An emergency stop button stands at the rear of a cart's top shelf and needs a housing that presents it upward and covers its wiring. Datum: the button's axis and the shelf's surface, with x outward. The button fits a standard 22.3 mm hole with a 3.2 mm key notch reaching 13 mm from the axis, toward the rear. It extends 30 mm below its panel's upper face, and a 28 mm ring clamps panels up to 7 mm thick. A tray's edge lies 26 mm ahead of the axis, and the shelf ends 12 mm behind it. The cart's side panel begins at x = 41 and stands higher than the shelf; behind its rear edge a 10 mm square cord duct comes up to the level of the shelf's surface, centred at x = 45.5 and 17 mm behind the axis. Screws of 2.9 mm rise 6.5 mm out of the shelf at x = ±22.5, level with the button's axis. Hands will strike the button, say with 100 N, and water will be spilt. Ten a year.

A hollow hood with an odd outline, ten times a year, is a job for printing. PETG is tough enough for blows and can be yellow throughout. It is printed on its top face, open side up, so it needs no supports.

The hood is 56 x 46 mm, which leaves 3 mm to the tray, and 34 mm high, which leaves 4 mm under the button. The top is 4 mm thick, within the ring's 7 mm. Walls are 2.5 mm. Taken as a beam between the side walls, the top sees 100 x 51 / 4 / 45 = 28 MPa under the blow, within PETG's strength.

An ear reaches out behind the side panel and covers the duct's end, so the cord is not exposed there. Past the shelf's edge the hood is open below, which lets the cord in and water out.

Two 8 mm bosses have 2.3 mm pilot holes 10 mm deep for the screws. They clear the clamping ring by 4.5 mm.

The part in CadQuery (millimetres):

```python
"""Stop housing. A hood that stands on the top shelf; behind the shelf's edge it is open below, for the cord and to drain."""

import cadquery as cq

ply = 9
body_w = 300
body_d = 250
body_front = -71
body_back = body_front + body_d
tapping_pilot = 2.3
service_pocket = (34, 5)
stop_x = 100
stop_y = 167
stop_hole = 22.3
stop_key_w = 3.2
stop_key_reach = 13
pod_w, pod_d, pod_h, pod_wall, pod_r, pod_gap = 56, 46, 34, 2.5, 4, 0.5
pod_screw_x = 22.5
pod_boss_d = 8
pod_pilot_deep = 10
trunking = 10
trunking_x = (body_w - ply) / 2
sides = (-1, 1)


def prism(points, height):
    """An upright block through corners (x, y, radius)."""
    block = cq.Workplane("XY").polyline([p[:2] for p in points]).close().extrude(height)
    for x, y, r in points:
        if r:
            block = block.edges(cq.selectors.NearestToPointSelector((x, y, height / 2))).fillet(r)
    return block


service_panel = ply - service_pocket[1]


def pod_block(inset, height):
    """About the button's axis; an ear reaches behind the side panel and over the trunking."""
    x, y, r = pod_w / 2 - inset, pod_d / 2 - inset, pod_r - inset
    ear_x, ear_y = trunking_x + trunking / 2 - stop_x - inset, body_back + pod_gap - stop_y + inset
    return prism(
        [(x, -y, r), (x, ear_y, 1 + inset), (ear_x, ear_y, r), (ear_x, y, r), (-x, y, r), (-x, -y, r)],
        height,
    )


bosses = [(s * pod_screw_x, 0) for s in sides]
cavity_h = pod_h - service_panel
cavity = pod_block(pod_wall, cavity_h).cut(
    cq.Workplane("XY").pushPoints(bosses).circle(pod_boss_d / 2).extrude(cavity_h)
)

result = (
    pod_block(0, pod_h)
    .faces(">Z")
    .chamfer(0.8)
    .cut(cavity)
    # the button's hole and its key
    .copyWorkplane(cq.Workplane("XY", origin=(0, 0, pod_h)))
    .circle(stop_hole / 2)
    .cutBlind(-service_panel)
    .center(0, stop_key_reach / 2)
    .rect(stop_key_w, stop_key_reach)
    .cutBlind(-service_panel)
    # screw pilots, from below
    .copyWorkplane(cq.Workplane("XY"))
    .pushPoints(bosses)
    .circle(tapping_pilot / 2)
    .cutBlind(pod_pilot_deep)
)
```
